A vacuum valve's gate hangs on an 8 mm pin between a rear block and a hinged front carriage. When the valve opens, a spring on that pin must help to lift the gate 2.5 mm off its seat before it slides.

Datum: pin axis at mid-length; x toward the front carriage, y along the pin, z toward the seat (right-handed).

- Torque when shut: at least 0.65 N·m, which gives about 8.5 N at the front wheels, 77 mm away. The linkage does the rest.
- The legs push both parts toward the seat. They enter 6 mm holes, 10 mm deep, along x and level with the pin: the block's mouth at x −10, y −16.4, the carriage's at x 10, y 16.4.
- As the gate lifts, the block's mouth moves back to x −13.8 and 2.5 mm toward the seat.
- Room: 40.6 mm along the pin, 10 mm either way along x, and 7 mm from the axis to the gate's back.
- 20,000 cycles at 1e-9 mbar, baked at 150 °C, without grease.
- 400 a year.

With the gate's back only 7 mm from the pin's axis, the coil has to be slim. I coil 2.2 mm wire of 301 spring steel, which needs no plating in vacuum, to 11.7 mm mean diameter, which shrinks to 11.5 mm as it is wound up. Its 9.3 mm bore then hangs on the 8 mm pin, and its outside clears the gate by 0.8 mm.

Twelve turns make it soft: 185 GPa × 2.2⁴/(64 × 11.5 × 12.1) = 486 N·mm per radian. Wound up 80° when fitted, it gives 0.68 N·m. Half the turns would double the rate, and the torque would drop faster as the gate lifts. The wire sees 32 × 680/(π × 2.2³) = 650 MPa, or about 760 MPa at the inside of the coil.

A pitch of 2.7 mm leaves 0.5 mm between turns, so they don't rub dry on each other. The body is 35 mm long and fits between the arms. The legs reach 18 mm from the axis, so the rear one stays over 3 mm inside its hole when the block moves back.

CAD program (CadQuery, mm):

```python
"""Return spring. Torsion spring round the central pin; its legs bear in rear block and front carriage, and it draws the gate off the seat.

Drawn as fitted with the valve shut, wound up 80°. Coil it to its free shape: 11.9 turns of 11.7 mm mean diameter, and with the rear leg as drawn,
the front leg points 60° toward the seat instead of 20° away from it.
The origin is the coil's centre, 0.65 mm from the pin's axis on the side away from the seat;
x points toward the front carriage, y away from the seat, and z along the pin (the brief's y).
"""

from math import cos, radians, sin
import cadquery as cq

WIRE, COIL_R, COIL_PITCH, COILS = 2.2, 5.75, 2.7, 12
LEG_L = 17
LEG_ANGLE = 20


def polar(length, angle):
    return cq.Vector(length * cos(radians(angle)), length * sin(radians(angle)), 0)


COIL_H = COIL_PITCH * (COILS + 2 * LEG_ANGLE / 360)

coil = cq.Wire.makeHelix(
    COIL_PITCH, COIL_H, COIL_R, center=cq.Vector(0, 0, -COIL_H / 2)
).rotate(cq.Vector(0, 0, 0), cq.Vector(0, 0, 1), -90 - LEG_ANGLE)
coil_start, coil_end = coil.startPoint(), coil.endPoint()
leg_start = coil_start - polar(LEG_L, -LEG_ANGLE)

path = cq.Wire.assembleEdges(
    [
        cq.Edge.makeLine(leg_start, coil_start),
        *coil.Edges(),
        cq.Edge.makeLine(coil_end, coil_end + polar(LEG_L, LEG_ANGLE)),
    ]
)

result = (
    cq.Workplane(cq.Plane(origin=leg_start, normal=polar(1, -LEG_ANGLE)))
    .circle(WIRE / 2)
    .sweep(cq.Workplane(obj=path), transition="transformed")
)
```
